- Carries an oven's switchgear, so that it can be fitted on the bench and installed as one unit.
- Datum: the plate's middle, upright in the cabinet. It is screwed to four M4 standoffs on a rectangle 166 wide × 496 mm high. They hold it about 9 mm off a partition, and a thin capillary passes behind.
- Units, from below: a 180 mm rail, with two M4 screws 164 mm apart, 160 mm below the datum; a power supply, with two M3 screws 55 mm apart, 15 mm above it, put in from behind; a heat sink, with four M4 screws on 74 × 60 mm, 165 mm above it.
- They weigh about 1.1 kg together. The heat sink sheds 16 W.
- Dry, indoors; the plate should earth what is screwed to it.
- 500 a year.

The load is light, so a flat sheet is enough: 190 × 520 mm, 1.5 mm thick, with R5 corners. That leaves 12 mm outside the standoff screws on every edge. With four fixings and 1.1 kg it needs no folded rims.

Galvanised steel DX51D needs no paint. Bare zinc keeps metal contact under every screw, which helps earthing, and it passes some of the heat sink's warmth into the sheet.

The rail and the heat sink are screwed on from the front, so their six holes are 5.4 mm, for press-in M4 nuts. These stand 2 mm proud at the back, and the 9 mm gap still clears the capillary. The power supply has threads of its own and gets two plain 3.4 mm holes. The standoff holes are 4.5 mm.

One laser program cuts everything, so moving a unit costs no tool.

CAD program (build123d, mm):

```python
"""Mounting plate. Its face lies on z = 0; x runs to the back and y up from its middle."""

import math
from build123d import *

PLATE_Z = 380
PLATE_W = 190
PLATE_H = 520
PLATE_T = 1.5
PLATE_SCREWS = (166, 496)
DIN_Z = 220
DIN_SCREWS = 164
SUPPLY_Z, SUPPLY_SCREWS = 395, 55
SINK_Z = 545
SINK_SCREWS = (74, 60)
CLEAR = {3: 3.4, 4: 4.5, 5: 5.5, 6: 6.6, 8: 9}
CLINCH_HOLE = {3: 4.2, 4: 5.4, 6: 8.7}
UP = (Align.CENTER, Align.CENTER, Align.MIN)


def bores(diameter, points, span, plane=Plane.XY, mode=Mode.SUBTRACT):
    """Round holes, or bosses, at points of a plane, between two heights over it."""
    with Locations(*[plane.location * Pos(u, v, min(span)) for u, v in points]):
        Cylinder(diameter / 2, abs(span[1] - span[0]), align=UP, mode=mode)


def slab(width, height, radius, span, points=((0, 0),), plane=Plane.XY, mode=Mode.ADD, taper=0):
    """Rectangles with round corners at points of a plane, from the first height over it to the second."""
    with BuildSketch(plane.offset(span[0])) as shape:
        with Locations(*points):
            RectangleRounded(width, height, radius) if radius else Rectangle(width, height)
    extrude(shape.sketch, amount=abs(span[1] - span[0]), dir=plane.z_dir * math.copysign(1, span[1] - span[0]), taper=taper, mode=mode)


def grid(width, height, centre=(0, 0)):
    """The four corners of a rectangle."""
    return [(centre[0] + a * width / 2, centre[1] + b * height / 2) for b in (-1, 1) for a in (-1, 1)]


DIN_HOLES = [(s * DIN_SCREWS / 2, DIN_Z - PLATE_Z) for s in (-1, 1)]
SINK_HOLES = grid(*SINK_SCREWS, (0, SINK_Z - PLATE_Z))

through = (-PLATE_T, 0)
with BuildPart() as part:
    slab(PLATE_W, PLATE_H, 5, through)
    bores(CLEAR[4], grid(*PLATE_SCREWS), through)
    bores(CLINCH_HOLE[4], DIN_HOLES + SINK_HOLES, through)
    bores(CLEAR[3], [(s * SUPPLY_SCREWS / 2, SUPPLY_Z - PLATE_Z) for s in (-1, 1)], through)

result = part.part
```
